A thumb screw locks the ring that limits a microscope's coarse focus. The ring sits behind the focus knob, so the screw has to be reached from beyond the knob's rim.

- Distances are from the knob's axis, at which the screw points.
- The ring has an M3 thread from 10 to 24 mm out.
- The screw's tip presses on a fixed brass bush, 20 mm across.
- The knob turns beside the screw, 4.7 mm from the screw's own axis, and reaches 30.5 mm out.
- On the other side, as the ring is turned, a painted cover comes within 4.3 mm of the screw's axis.
- Clamped by fingers alone, the ring should hold 1 N m. At a friction of 0.15 on both sides of the bush, that takes 1,000 / (2 x 0.15 x 10) = 333 N.
- It is handled daily and wiped with 70% ethanol.
- One per microscope, 4,000 a year.

Fingers can't get between knob and cover, so the head has to lie wholly beyond the knob. A plain 5 mm neck carries it out to 32.5 mm from the axis, 2 mm past the rim. The head is 11 mm long and is to be knurled, which isn't drawn.

The cover limits its thickness: 8 mm across, measured over the finished knurl, leaves 0.3 mm. Rolling the knurl raises the metal, so the head is turned slightly smaller first. Clamping with 333 N takes about 0.2 x 3 x 333 = 200 N mm, or 25 N from each of two fingers on that diameter.

The M3 thread is 15.5 mm long, enough to pass through the ring and reach the bush. A 2.3 mm relief behind it lets the threading tool run out. This is the weakest section, but it lies outside the ring, and clamping only twists it: 16 x 200 / (3.14 x 2.3³) = 84 MPa, which hard-drawn brass bar stands. The head is also the ring's handle, so the screw must be loosened before the ring is pushed round. A ring that holds 1 N m takes 1,000 / 38 = 26 N at the middle of the head, which bends the relief with 32 x 26 x 12.5 / (3.14 x 2.3³) = 272 MPa, close to where such bar yields. The tip is chamfered to start easily in the thread.

I turn it from brass C360, which threads and knurls well, and chrome-plate it for daily handling and ethanol.

CAD program (CadQuery, mm):

```python
"""Stop screw. Z runs outward from the tip, which lies 10 mm from the knob's axis when clamped."""

import cadquery as cq

# (diameter, z)
outline = [
    (0, 0), (2.2, 0), (3, 0.4), (3, 15.5), (2.3, 15.5), (2.3, 16.5), (5, 16.5),
    (5, 22.5), (7, 22.5), (8, 23), (8, 33), (7, 33.5), (0, 33.5),
]

result = (
    cq.Workplane("XZ")
    .polyline([(d / 2, z) for d, z in outline])
    .close()
    .revolve(360, (0, 0), (0, 1))
)
```
